On the motor shaft of each joint of a robot arm, this part sets the force on a slipping brake clutch and carries the optical code disc that a circuit board reads. Heights are from the spring that it presses on: the shaft's M14 x 0.75 thread ends at 7.5 to 7.9 mm, a fixed plate with a 25 mm bore reaches up to 1.4 mm, a solenoid 11.5 mm from the axis reaches up to 9.4 mm, and the board's underside lies at 13 mm or more. The disc, 26 mm outside, 16 mm inside and 0.5 mm thick, must run true 2.5 to 3 mm below the board at up to 6000 rpm; the clamping force is 13 to 75 N, and six joints an arm make 3,600 a year.

The disc is wider than the free space beside the solenoid, so it has to run above it. A nut 10 mm high lifts it to 10 mm. It then clears the solenoid by at least 0.6 mm and lies at the right distance from the board.

I turn the nut from 6061-T6 aluminium: 75 N is little for more than 7 mm of thread, and a light part adds little to the motor's inertia. The thread and the disc's seat are cut in one chucking, so the disc runs true. A pilot 15.95 mm across and 1 mm high centres it, and it is bonded to the face round the pilot.

The outside is 20 mm, which passes the plate's 25 mm bore. Two flats, 18 mm apart, occupy only the upper half, where a spanner reaches them above the plate. The fitter sets the nut to the slip torque and locks it with threadlocker.

CAD program (FreeCAD, mm):

```python
"""Clutch nut. It carries the motor's code disc. It is set, with threadlocker, until the joint slips under its gear's peak torque:
at 59 N m in J1 and J2, 49 in J3, 16 in J4 and 8 in the wrist (75, 25 and 13 N on linings of friction 0.35)."""

import FreeCAD as App
import Part
from FreeCAD import Vector

BOND = 0.05
NOSE_D = 14
NUT_D, NUT_H, NUT_AF, NUT_PILOT = 20, 10, 18, 1
MOTOR_RING = (26, 16)


def ring(outer, inner, low, high):
    base = Vector(0, 0, low)
    return Part.makeCylinder(outer / 2, high - low, base).cut(Part.makeCylinder(inner / 2, high - low, base))


def flats(across, low, high):
    """Two flats on a round piece."""
    return [
        Part.makeBox(2 * across, across, high - low, Vector(-across, y, low))
        for y in (-1.5 * across, across / 2)
    ]


nut = (
    ring(NUT_D, NOSE_D, 0, NUT_H)
    .fuse(ring(MOTOR_RING[1] - BOND, NOSE_D, NUT_H, NUT_H + NUT_PILOT))
    .cut(flats(NUT_AF, NUT_H / 2, NUT_H))
    .removeSplitter()
)

result = nut
Part.show(result)
```
